- Hinges two plastic track links together on a small robot for classrooms.
- Datum: mouth of the bore at the track's outer edge, measured inward.
- First link's lug: a lip of 1.48 mm diameter down to 0.7 mm, then a seat of 1.55 mm down to 2.8 mm, narrowing to a 1.4 mm bore at 3.0 mm.
- Beyond it, the first link's bores are 1.3 mm and the second link's are 1.4 mm at their narrow ends, in turn, out to 41.5 mm. Draft widens them to as much as 1.56 mm and 1.53 mm.
- The second link swings 18 degrees each time it passes a wheel. The pin must not turn in the first link or creep out, and must not stick out at either end.
- It is pushed in by hand tools through bores that are not perfectly in line.
- Pull across the hinge: 15.6 N.
- 294,000 a year.

Fixed in one link and free in the other: the pin needs a tight head and a loose shank. A 1.2 mm shank has 0.2 to 0.33 mm of play in the moving link's bores. Even on a single cross-section, 15.6 N would shear it at only 14 MPa.

At 294,000 a year it is cold-headed from 304 wire, which wastes almost nothing and gives a bright shank that does not rust. The head is 1.6 mm in diameter, 0.05 mm over its seat, and knurled so that it bites and cannot turn. It is 2.5 mm long, including a 0.4 mm taper into the shank. Pushed in by 0.7 mm, it lies behind the lip, which closes after it.

Overall length is 40.5 mm, so the far end stops at 41.2 mm, inside the bore. The last 1.2 mm tapers to 0.6 mm and finds its way from one knuckle to the next.

The model, in CadQuery:

```python
"""Track pin. The head's outer face is at Z = 0, which lies 0.7 mm inside the mouth of the bore; inward is -Z.
The head's knurl is drawn plain, at its outside diameter."""

import cadquery as cq

PIN_D, PIN_L, PIN_POINT, PIN_POINT_L = 1.2, 40.5, 0.6, 1.2
PIN_HEAD_D = 1.6
PIN_HEAD_L = 2.5
PIN_NECK = 0.4

PIN_PROFILE = [(0, 0), (PIN_HEAD_D / 2, 0), (PIN_HEAD_D / 2, PIN_NECK - PIN_HEAD_L), (PIN_D / 2, -PIN_HEAD_L),
               (PIN_D / 2, PIN_POINT_L - PIN_L), (PIN_POINT / 2, -PIN_L), (0, -PIN_L)]

pin = cq.Workplane("XZ").polyline(PIN_PROFILE).close().revolve(360, (0, 0, 0), (0, 1, 0))

result = pin
```
